- The ring that a surgeon spins by gloved hand, then tightens with a standard K0 key, to close a small drill chuck.
- Lengths in mm, forward from the chuck body's rear face.
- Nut: two half rings, 18.56 outside, at 15.2–20.2, with a 0.3 front chamfer. The sleeve must hold them together and turn them with 4 Nm. It goes on from the front.
- Chuck body inside it: 18.9 diameter up to 8, 18.6 at 12.5–15.2, 15 from 20.3 forward.
- Jaw tails reach 18.7 diameter between 8 and 12.5.
- Key: pivots in the nose on a radial axis at 26.7; pinion 11.
- 1,000 a year; washed and steamed at 134 °C.

Key teeth wear and the nut needs a firm hoop, so I choose 420 stainless steel at 50 HRC. It is turned and bored, the teeth are milled, and the nut's seat is ground after hardening.

- **Seat:** 18.5 mm, 0.06 mm under the nut, with a 0.5 mm lead-in. The wall there is 1.55 mm. A shoulder stops the sleeve on the nut's front face. The fit's torque is to be tested with grease on the seat.
- **Skirt:** bored 19 mm, it covers the jaws' tails and clears them by about 0.15 mm. It also clears the body by 0.05 mm.
- **Crown:** bored 15.1 mm, to pass over the nose.
- **Teeth:** 23, with straight 20° flanks and rounded roots. At the rim the roots lie at 20.9 mm. The pinion reaches back to 26.7 - 5.5 = 21.2 mm, so 0.3 mm stays free.

The outside is a plain 21.6 mm cylinder, 19.5 mm long, with a rounded crown and rear edge for gloves.

The model, in FreeCAD:

```python
"""Sleeve, drawn forward along Z from its own rear edge, which lies SLEEVE_Z = 3.6 mm ahead of the chuck body's rear face."""

import FreeCAD as App
import Part
from FreeCAD import Vector
from math import cos, radians, sin, sqrt, tan

LEAD_IN = 0.5  # chamfers that start a thread or a seat
NUT_Z = 15.2
SLEEVE_D, SLEEVE_L, SLEEVE_Z, SLEEVE_ROUND = 21.6, 19.5, 3.6, 0.4
CROWN_H, CROWN_R, CROWN_ROUND = 1.5, 4.4, 1
TEETH, ROOT_Z, ROOT_W, ROOT_R, ROOT_SLOPE, PRESSURE_ANGLE = 23, 17.3, 0.8, 0.5, 20, 20  # for key K0; straight flanks
SKIRT_BORE, SEAT_D, CROWN_BORE = 19, 18.5, 15.1
NUT_L = 5
SEAT_TOP = NUT_Z + NUT_L - SLEEVE_Z
SEAT_Z = SEAT_TOP - NUT_L


def arc(centre, start, end):
    middle = (start + end) * 0.5 - centre
    middle.normalize()
    return Part.Arc(start, centre + middle * (start - centre).Length, end).toShape()


def sleeve_outline():
    crest, rim = Vector(CROWN_BORE / 2, 0, SLEEVE_L), Vector(SLEEVE_D / 2, 0, SLEEVE_L - CROWN_H)
    chord = rim - crest
    normal = Vector(-chord.z, 0, chord.x)
    normal.normalize()
    crown_centre = (crest + rim) * 0.5 - normal * sqrt(CROWN_R**2 - (chord.Length / 2)**2)

    # the round between the crown and the outer wall touches both
    x = SLEEVE_D / 2 - CROWN_ROUND
    z = crown_centre.z + sqrt((CROWN_R - CROWN_ROUND)**2 - (x - crown_centre.x)**2)
    round_centre = Vector(x, 0, z)
    wall_end = Vector(SLEEVE_D / 2, 0, z)
    crown_end = crown_centre + (round_centre - crown_centre) * (CROWN_R / (CROWN_R - CROWN_ROUND))

    foot_start = Vector(SLEEVE_D / 2 - SLEEVE_ROUND, 0, 0)
    foot_end = Vector(SLEEVE_D / 2, 0, SLEEVE_ROUND)
    foot_centre = Vector(SLEEVE_D / 2 - SLEEVE_ROUND, 0, SLEEVE_ROUND)

    bore = Part.makePolygon([
        crest,
        Vector(CROWN_BORE / 2, 0, SEAT_TOP),
        Vector(SEAT_D / 2, 0, SEAT_TOP),
        Vector(SEAT_D / 2, 0, SEAT_Z + LEAD_IN),
        Vector(SKIRT_BORE / 2, 0, SEAT_Z),
        Vector(SKIRT_BORE / 2, 0, 0),
        foot_start,
    ])
    return Part.Face(Part.Wire(bore.Edges + [
        arc(foot_centre, foot_start, foot_end),
        Part.LineSegment(foot_end, wall_end).toShape(),
        arc(round_centre, wall_end, crown_end),
        arc(crown_centre, crown_end, crest),
    ]))


outline, flank, height = sleeve_outline(), tan(radians(PRESSURE_ANGLE)), SLEEVE_L - ROOT_Z
inward = Vector(-cos(radians(ROOT_SLOPE)), 0, sin(radians(ROOT_SLOPE)))

# one tooth gap, drawn in XY and then turned to run inward along the root
top = ROOT_W / 2 + height * flank
reach = (SLEEVE_D - CROWN_BORE) / 2 + 1
form = Part.Face(Part.makePolygon([
    Vector(-ROOT_W / 2, 0, -reach),
    Vector(ROOT_W / 2, 0, -reach),
    Vector(top, height, -reach),
    Vector(-top, height, -reach),
    Vector(-ROOT_W / 2, 0, -reach),
]))
gap = form.extrude(Vector(0, 0, 2 * reach))
root_edges = [e for e in gap.Edges if abs(e.CenterOfMass.y) < 1e-4 and abs(e.CenterOfMass.z) < 1e-4]
gap = gap.makeFillet(ROOT_R, root_edges)
across = Vector(0, -1, 0)
turn = App.Rotation(across, inward.cross(across), inward, "ZXY")
gap = gap.transformed(App.Placement(Vector(SLEEVE_D / 2, 0, ROOT_Z), turn).toMatrix())

sleeve = outline.revolve(Vector(0, 0, 0), Vector(0, 0, 1), 360)
for i in range(TEETH):
    sleeve = sleeve.cut(gap.rotated(Vector(0, 0, 0), Vector(0, 0, 1), i * 360 / TEETH))

result = sleeve
Part.show(result)
```
